- Gives a swinging lever a pivot on a fixed arm, and holds the two apart.
- The lever's eye is 2 mm thick with a 5.5 mm hole; its near face is 3.4 mm from the arm. It needs about 0.5 mm of end play each way.
- A 3.4 mm rivet with a 6 mm head goes through the middle and draws this part tight on the arm.
- The lever swings about 87 degrees in all. Forced against its stop, it loads the pivot sideways with about 800 N.
- Greased, then exposed to rain and mud on a bicycle.
- 1,000,000 a year.

If the rivet clamped the lever directly, it would lock. So the spacer takes the clamping: a body 8.5 mm across and 2.9 mm long stands on the arm, and a 5.4 mm nose, 3 mm long, goes through the eye. The rivet's head lands on the nose's end. The eye is 2 mm thick and keeps 0.5 mm on each side.

The 3.5 mm hole for the rivet leaves the nose a wall of 0.95 mm. At the stop it bears with 800 / (5.4 × 2) = 74 MPa, which greased steel on steel stands, since the lever hardly moves there.

C10C wire, cold headed hollow in one piece, gives body, nose and hole without turning. It is tumbled and zinc plated; the plating is thin enough for the 0.1 mm of play.

The part in FreeCAD (millimetres):

```python
"""Spacer. Riveted tight to the arm; the lever turns on its nose.

z = 0 is the shoulder between body and nose: the body stands on the arm at z = 2.9, and the nose points toward -z.
"""

import FreeCAD as App
import Part
from FreeCAD import Vector

TAIL_HOLE = 3.5
PLAY = 0.1
END_PLAY = 0.5
FAN_Y = 39.6
ARM_Y = 45
FOLLOWER_T = 2
FAN_BORE = 5.5  # the hole in the lever's eye


def stepped(head, *steps, edge=0.4):
    """A headed pin, its bearing face on z = 0 and its shank toward -z; head and steps as (diameter, length)."""
    pin = Part.makeCylinder(head[0] / 2, head[1])
    top = max(pin.Faces, key=lambda f: f.CenterOfMass.z)
    pin = pin.makeFillet(edge, top.Edges)
    z = 0
    for d, length in steps:
        z -= length
        pin = pin.fuse(Part.makeCylinder(d / 2, length, Vector(0, 0, z)))
    end = min(pin.Faces, key=lambda f: f.CenterOfMass.z)
    return pin.makeChamfer(0.3, end.Edges)


SPACER = (8.5, ARM_Y - FAN_Y - FOLLOWER_T - END_PLAY), (FAN_BORE - PLAY, FOLLOWER_T + 2 * END_PLAY)

body, nose = SPACER
hole = Part.makeCylinder(TAIL_HOLE / 2, body[1] + nose[1] + 2, Vector(0, 0, -nose[1] - 1))
spacer = stepped(*SPACER).cut(hole)

result = spacer
Part.show(result)
```
